A toy figure has an empty drink can for its body and stands on two spring legs. This part joins the legs to the can's lower clamp. Datum: midway between the clamp's two screws, on the front face of its lugs.

The screws, 2.3 by 6 mm self-tapping, sit at x = ±41. Their pilots start 0.4 mm behind the lug face. Round each screw the lug has a recess 7.2 mm wide and 0.5 mm deep, inside a rim. Between the lugs the clamp's ring, 74 mm across and up to 9 mm high, runs round the front of the can. The can is 66 mm wide, its axis is 2.7 mm behind the datum, and its bottom is 17.5 mm below. The can should rest on this part.

Each leg ends in an upright eye of 0.8 mm wire, 4 mm across, at x = ±17, 21.5 mm below and 4.3 mm in front of the datum. The wire comes from below, and the spring's coils reach up to 27 mm below the datum. The same type of screw must hold each eye from the front.

The figure weighs up to 50 g and nods while the toy runs. 50,000 a year.

The load is only half a newton, so what matters is reaching round the can with little plastic. I make a U-shaped frame 3 mm thick, moulded in ABS and parted in its middle plane. Recesses 0.7 mm deep in both faces leave a stiffening rim. The bar's top lies 17.5 mm down, where it carries the can.

At the top, two eyes of 7.6 mm lie on the rims of the clamp's lugs, which they overlap by only 0.2 mm; they clear the clamp's ring by 0.3 mm. Each screw head sinks into a collar and sits on a 1 mm web, so about 4.6 mm of the 6 mm screw reaches the pilot.

Two blocks, 9 mm square, hang from the bar at the legs and end 25 mm down, 2 mm above the coils. A pocket 5.4 mm wide, open to the front and below, receives each eye. Its walls stand 0.7 mm clear of the eye on each side, so the wire could swing by about 50° as the screw is driven: it must be held upright until the screw clamps it. The pilot runs right through the block, which gives the screw its full length.

CAD program (FreeCAD, mm):

```python
"""Leg bracket. The origin is 1.5 mm in front of the datum, in the frame's middle plane; z points up and -y to the front."""

import FreeCAD as App
import Part
from FreeCAD import Vector
from math import radians, tan

DRAFT = 1
RIB_DRAFT = 0.6
LEAD_IN = 0.3
PILOT_D = 1.8
CLEAR_D = 2.5
HEAD_D = 4.8
CAN_Z = 49
HIP_Z = 66.5
SLIT = 0.4
LUG_T = 2.5
HIP_X = 41
HIP_SEAT = 3.7
BRACKET_T, BRACKET_EYE_D, BRACKET_CORNER, BRACKET_BAR = 3, 7.6, 35, 4.2
LEG_X, LEG_Y, LEG_BLOCK, LEG_TOP = 17, -(SLIT / 2 + LUG_T + BRACKET_T / 2), 9, 41.5
LEG_COIL_R = 2.8
LEG_SCREW_Z = 45
LEG_POCKET_W = 5.4
LEG_WIRE = 0.8


def front(x, y, z=0):
    """A point in the front view: x to the right, y up, z toward the viewer."""
    return Vector(x, -z, y)


def flat(points, z=0, inset=0):
    """A counterclockwise polygon in the front view, set in if asked."""
    points = [Vector(x, y, 0) for x, y in points]
    outline = []
    for before, p, after in zip(points[-1:] + points[:-1], points, points[1:] + points[:1]):
        a, b = (p - before).normalize(), (after - p).normalize()
        a, b = Vector(-a.y, a.x, 0), Vector(-b.y, b.x, 0)  # inward normals of the two sides
        p = p + (a + b) * (inset / (1 + a.dot(b)))
        outline.append(front(p.x, p.y, z))
    return Part.makePolygon(outline + outline[:1])


def tapered(points, amount, taper):
    """A polygon extruded to the front and to the back, narrowing both ways."""
    inset = amount * tan(radians(taper))
    halves = [Part.makeLoft([flat(points), flat(points, z, inset)], True, True) for z in (-amount, amount)]
    return halves[0].fuse(halves[1]).removeSplitter()


def corners(x0, x1, y0, y1):
    return (x0, y0), (x1, y0), (x1, y1), (x0, y1)


def turned(x, y, profile):
    """A profile of (radius, height) revolved about the front view's normal."""
    points = [front(x + r, y, z) for r, z in profile]
    section = Part.Face(Part.makePolygon(points + points[:1]))
    return section.revolve(front(x, y), front(0, 0, 1), 360)


def post(x, y, d, z0, z1, draft=0, lead=0):
    """A round post from z0 to z1, narrowing by the draft, with a lead-in at its tip."""
    tip, way = d / 2 - abs(z1 - z0) * tan(radians(draft)), 1 if z1 > z0 else -1
    end = [(tip, z1 - way * lead), (tip - lead, z1)] if lead else [(tip, z1)]
    return turned(x, y, [(0, z0), (d / 2, z0), *end, (0, z1)])


def bore(x, y, d, z0, z1, draft=0, lead=0):
    """A hole from its mouth at z0 to z1, with a lead-in at the mouth."""
    tip, way = d / 2 - abs(z1 - z0) * tan(radians(draft)), 1 if z1 > z0 else -1
    mouth = [(d / 2 + lead, z0), (d / 2, z0 + way * lead)] if lead else [(d / 2, z0)]
    return turned(x, y, [(0, z0), *mouth, (tip, z1), (0, z1)])


def mirrored(points):
    """An outline that is symmetric about x = 0, from its right half."""
    return [*points, *((-x, y) for x, y in points[::-1] if x)]


top, sole, face = CAN_Z - HIP_Z, LEG_TOP - HIP_Z, BRACKET_T / 2
low = top - BRACKET_BAR
frame = mirrored([(BRACKET_CORNER, low), (HIP_X + 1.2, -1), (HIP_X - 3, -1), (BRACKET_CORNER - 2.8, top)])

bracket = tapered(frame, face, 2)
for y in (-1, 1):
    recess = Part.Face(flat(frame, y * face, inset=1.1))
    bracket = bracket.cut(recess.extrude(front(0, 0, -y * 0.7)))

for side in (-1, 1):
    bracket = bracket.fuse(post(side * HIP_X, 0, BRACKET_EYE_D, 0, -face))
    bracket = bracket.fuse(post(side * HIP_X, 0, BRACKET_EYE_D, 0, face + 2.5, DRAFT, lead=LEAD_IN))
    bracket = bracket.removeSplitter()
    bracket = bracket.cut(bore(side * HIP_X, 0, HEAD_D, face + 2.5, HIP_SEAT + LEG_Y, DRAFT))
    bracket = bracket.cut(bore(side * HIP_X, 0, CLEAR_D, face, -face))

    # Leg block, with a pocket in which a screw clamps the spring's eye
    x, screw, seat = side * LEG_X, LEG_SCREW_Z - HIP_Z, LEG_COIL_R - LEG_WIRE / 2
    block = tapered(corners(x - LEG_BLOCK / 2, x + LEG_BLOCK / 2, sole, top - 0.2), LEG_BLOCK / 2, RIB_DRAFT)
    bracket = bracket.fuse(block).removeSplitter()
    outline = corners(x - LEG_POCKET_W / 2, x + LEG_POCKET_W / 2, sole - 1, screw + LEG_POCKET_W / 2)
    pocket = Part.Face(flat(outline, seat)).extrude(front(0, 0, LEG_BLOCK / 2))
    pocket = pocket.makeFillet(0.8, [e for e in pocket.Edges if e.BoundBox.YLength > 1])
    bracket = bracket.cut(pocket)
    bracket = bracket.cut(bore(x, screw, PILOT_D, seat, -LEG_BLOCK / 2, lead=LEAD_IN))

result = bracket.removeSplitter()
Part.show(result)
```
